Job: carry the driven magnets of a propeller's magnetic coupling, which runs in sea water at up to 1,500 rpm. Ten a year. Zero is the front face of the shaft bush's flange (11 mm across); forward is positive.
- Shaft: 4.96 mm, cross-drilled for a 2 mm spring pin, 8 mm long, at +5.5 mm. The coupling slips at 0.4 N m.
- Six arc magnets, 4.5 mm inner and 6.5 mm outer radius, 15 mm long, must lie from +11 to +26 mm, opposite their drivers. They rust if wetted.
- A thin sleeve of 13.06 mm bore is bonded over them.
- The surrounding can is 15.6 mm in bore and closed at +28.6 mm.
- When the propeller runs astern, 9 N pushes this part against the bush flange; in mid-position it stands 0.3 mm clear.

The magnets must be held and kept dry. A spool does this: a seat of 8.94 mm diameter between two 1 mm rims, which fix the magnets lengthwise. The rims are 13 mm across, so the sleeve slides over them with 0.03 mm of radial room for epoxy, which shuts the sea out.

Aft of the spool a neck of the same 8.94 mm runs back to +0.3 mm. It puts the cross pin clear of the magnets and covers its 8 mm length. Its end is the thrust face: 9 N on 43 mm² is 0.2 MPa against the polymer flange.

A steel core that carries flux would give more torque, but it would rust where the shaft lets water in. I take 316 and accept the weaker coupling. Bore and magnet seat are turned and reamed in one chucking, so the magnets run true in the narrow can.

The part in build123d (millimetres):

```python
"""Inner rotor. A spool for the magnets on the can's wet side; its neck takes the cross pin and the thrust astern.

Y is the axis and runs forward; the brief's zero lies at y = -14.
"""

from math import cos, radians, sin
from build123d import *

Y = Vector(0, 1, 0)
POD_BACK = -14
CAN_FLANGE_T = 1
MAGNET_BACK = -3
MAGNET_FRONT = 12
BOND = 0.03
INNER_MAGNET = (4.5, 6.5)
SPOOL_RIM = 1
ROTOR_PIN_Y = -8.5
STERN_FACE = POD_BACK - CAN_FLANGE_T
SHAFT_D = 5
END_PLAY = 0.3
PIN_D = 2
SHAFT_FLANGE_T = 1
ROTOR_BACK = STERN_FACE + SHAFT_FLANGE_T + END_PLAY


def ray(angle):
    """The direction across the axis at this angle, from +X toward +Z."""
    return Vector(cos(radians(angle)), 0, sin(radians(angle)))


def at(point, way):
    return Plane(origin=Vector(point), z_dir=Vector(way)).location


def radial(angle, r, y):
    return at(ray(angle) * r + Y * y, ray(angle))


def half_section(points):
    with BuildSketch() as sketch:
        with BuildLine():
            Polyline(*points, close=True)
        make_face()
    return sketch.sketch


def groove(y, width, r0, r1):
    return half_section([(r0, y - width / 2), (r1, y - width / 2), (r1, y + width / 2), (r0, y + width / 2)])


def turned_on_z(points):
    with BuildPart() as part:
        revolve(Plane.XZ * half_section(points), Axis.Z)
    return part.part


def plain_hole(d, depth, above=2):
    return turned_on_z([(0, above), (d / 2, above), (d / 2, -depth), (0, -depth)])


SPOOL_R = INNER_MAGNET[1]
SPOOL_CORE_R = INNER_MAGNET[0] - BOND
SPOOL_BACK, SPOOL_FRONT = MAGNET_BACK - SPOOL_RIM, MAGNET_FRONT + SPOOL_RIM

with BuildPart() as part:
    revolve(half_section([(SHAFT_D / 2, ROTOR_BACK), (SPOOL_CORE_R, ROTOR_BACK), (SPOOL_CORE_R, SPOOL_BACK), (SPOOL_R, SPOOL_BACK), (SPOOL_R, SPOOL_FRONT),
                          (SHAFT_D / 2, SPOOL_FRONT)]), Axis.Y)
    revolve(groove((MAGNET_BACK + MAGNET_FRONT) / 2, MAGNET_FRONT - MAGNET_BACK + 2 * BOND, SPOOL_CORE_R, SPOOL_R + 1), Axis.Y, mode=Mode.SUBTRACT)
    with Locations(radial(90, SPOOL_CORE_R, ROTOR_PIN_Y)):
        add(plain_hole(PIN_D + 0.05, 10), mode=Mode.SUBTRACT)

result = part.part
```
